Inside a robot arm's joint, one hollow shaft carries everything that turns at motor speed: 3,000 rpm, 0.8 N m, with a brake of 1.0 N m. There are two such joints in a robot, so 100 shafts a year.

Distances are from the joint's output face:
- reducer's wave generator, bore 14 mm with a flat: 29 to 40.5
- 6802 bearing (15 × 24 × 5): 42 to 47
- motor rotor, bore 33 mm, bonded on: 51 to 69
- second 6802: 74.5 to 79.5
- brake hub, bore 15 mm with a flat: 79.5 to 93.5
- encoder ring, threaded M15 × 1, which clamps the brake hub: 93.5 to 97.7

A 10 mm cable tube, which turns only at the joint's output speed, passes through the middle. At the encoder's end it runs in a plain bush, 12 mm outside and 10 mm long, which the shaft holds. The first bearing goes on from the output end, and rotor and second bearing from the other. The air gap at the rotor is 0.6 mm.

With a 0.6 mm air gap, the rotor must run true to both bearings. So all seats belong to one piece: 42CrMo4, turned, with the seats of wave generator, bearings and brake ground in one holding.

Steps let each part slide on from its own end. The bearing seats are 15.01 mm for a light press, the wave generator's 13.98 mm and the brake hub's 14.96 mm for a sliding fit. The bearings stop against 16.9 mm shoulders, which touch only their inner rings. The rotor is bonded on 32.94 mm against a 2 mm collar.

The bore is 11 mm, half a millimetre clear of the cable tube all round, and opens to 12 mm for the bush. That leaves only about 0.9 mm under the M15 × 1 thread, a good reason for alloy steel. Flats 0.4 mm deep carry the torque at both ends, because a keyway would cut too far into so thin a wall.

The model, in build123d:

```python
"""Shoulder motor shaft."""

from dataclasses import dataclass
from build123d import *

EDGE = 0.4  # lead-in on turned edges
SLIP, BOND, PRESS = 0.04, 0.06, 0.02  # on the diameter, taken on the shaft


@dataclass(frozen=True)
class JointSize:
    """One size of joint. z runs from the housing's output face to the cap, and the side port points to +x."""
    name: str
    r: float  # of the barrel
    height: float  # to the top of the cap
    port_z: float
    rim_z: float  # where the slanted rim crosses the axis
    slant: float
    crown: float  # the cap's edge radius
    side_screw: float
    frame: int  # of the reducer
    gear_d: float
    gear_l: float
    cup_l: float
    gear_pcd: float
    gear_screw: float
    gear_screw_l: float
    out_d: float
    out_pcd: float
    out_screw: float
    out_screw_l: float
    stator_d: float
    stack: float
    winding: float
    gap_d: float
    rotor_bore: float
    case_d: float
    motor_nm: float
    gear_nm: float
    peak_nm: float
    gear_grams: float
    motor_grams: float
    brake_d: float
    brake_l: float
    brake_nm: float

    neck_r = property(lambda s: s.r - BAND_T)
    socket_r = property(lambda s: s.neck_r - NECK_WALL)
    reach = property(lambda s: s.r + 1 + NECK)  # from the axis to the output face of the joint in the port
    seat_z = property(lambda s: s.gear_l + 2 * CASE_FLANGE)
    bay_z = property(lambda s: s.seat_z + 2 * s.gear_screw)
    stack_z = property(lambda s: s.gear_l + CASE_FLANGE + PLATE_PILOT + 1 + s.winding)
    wall_z = property(lambda s: s.stack_z + s.stack + s.winding + 1)
    brake_z = property(lambda s: s.wall_z + CASE_WALL)
    brake_pcd = property(lambda s: s.stator_d - 4)  # its holes open into the motor's room
    encoder_z = property(lambda s: s.brake_z + s.brake_l)
    board_z = property(lambda s: s.encoder_z + sum(SPACERS) + READER_T)
    lug_r = property(lambda s: s.r - LUG_INSET)


NECK = 12.5
NECK_WALL = 3.5
BAND_T = 2.5
LUG_INSET = 5.6
CASE_FLANGE = 3
CASE_WALL = 6
PLATE_PILOT = 1.5
BEARING = (15, 24, 5)
SHAFT_END = 14
SHAFT_BORE = 11
TUBE_BUSH = (12, 10)
WAVE_HUB, SHAFT_FLAT, SHAFT_THREAD = (21, 11.5), 0.4, 5  # a flat at each end drives wave generator and brake hub
SHAFT_TOP = 1.2
READER_T = 1
SPACERS = (3, 4)
SHOULDER = JointSize("Shoulder", 45, 115, 48, 81, 16, 13, 4, 20, 82, 41, 29, 73, 4, 25, 56, 42, 5, 12, 60, 18, 4.5, 43, 33, 65, 0.8, 52, 107, 880, 300, 63, 16, 1.0)


def half_section(points):
    with BuildSketch(Plane.XZ) as section:
        with BuildLine():
            Polyline(*points, close=True)
        make_face()
    return section.sketch


def broken(points, edge=EDGE):
    """A lathe profile (r, z), anticlockwise, with its square outside corners chamfered."""
    out = []
    for a, b, c in zip([points[-1], *points], points, [*points[1:], points[0]]):
        u, v = Vector(b) - Vector(a), Vector(c) - Vector(b)
        if b[0] > 0 and min(u.length, v.length) > 0.3 and u.normalized().cross(v.normalized()).Z > 0.99:
            size = min(edge, 0.4 * u.length, 0.4 * v.length)
            out += [(round(p.X, 3), round(p.Y, 3)) for p in (Vector(b) - u.normalized() * size, Vector(b) + v.normalized() * size)]
        else:
            out.append(b)
    return out


def shaft_seats(size):
    """What is ground, as diameter, from and to: the seats of wave generator, both bearings and brake hub."""
    shoulder, hub, tight = size.gear_l - 0.5, size.wall_z + BEARING[2] - 0.3, BEARING[0] + PRESS / 2
    return [(SHAFT_END - PRESS, shoulder - WAVE_HUB[1], shoulder), (tight, shoulder, size.seat_z), (tight, size.wall_z, hub), (BEARING[0] - SLIP, hub, size.encoder_z + SHAFT_TOP - SHAFT_THREAD)]


def shaft_flats(size):
    """x, from and to. Both flats look to -x."""
    wave, _, _, hub = shaft_seats(size)
    return [(SHAFT_FLAT - SHAFT_END / 2, *wave[1:]), (SHAFT_FLAT - BEARING[0] / 2, hub[1], size.encoder_z + SHAFT_TOP)]


def shaft_profile(size, stock=0):
    """From the output end: wave generator, bearing, collar, rotor, bearing, brake hub and the encoder ring's thread. stock is left for grinding."""
    wave, front, rear, hub = [[(d / 2 + stock, z0), (d / 2 + stock, z1)] for d, z0, z1 in shaft_seats(size)]
    hub = [(r, z + ramp) for (r, z), ramp in zip(hub, (0.3, -0.5))]
    abut, rotor, thread, z1, top = 8.47, size.rotor_bore / 2 - BOND / 2, BEARING[0] / 2, size.stack_z + size.stack, size.encoder_z + SHAFT_TOP
    neck = [(rotor, z1), (abut, z1), (abut, size.wall_z)] if rotor > abut + 1 else [(rotor, size.wall_z)]
    return broken([(SHAFT_BORE / 2, wave[0][1]), *wave, *front, (abut, size.seat_z), (abut, size.stack_z - 2), (rotor + 1.5, size.stack_z - 2), (rotor + 1.5, size.stack_z), (rotor, size.stack_z),
                   *neck, *rear, *hub, (thread, top - SHAFT_THREAD), (thread, top), (TUBE_BUSH[0] / 2, top), (TUBE_BUSH[0] / 2, top - TUBE_BUSH[1]), (SHAFT_BORE / 2, top - TUBE_BUSH[1])], 0.3)


size = SHOULDER

with BuildPart() as shaft:
    revolve(half_section(shaft_profile(size)), Axis.Z)
    for x, z0, z1 in shaft_flats(size):
        with Locations((x, 0, z0)):
            Box(2, SHAFT_END, z1 - z0, align=(Align.MAX, Align.CENTER, Align.MIN), mode=Mode.SUBTRACT)

result = shaft.part
```
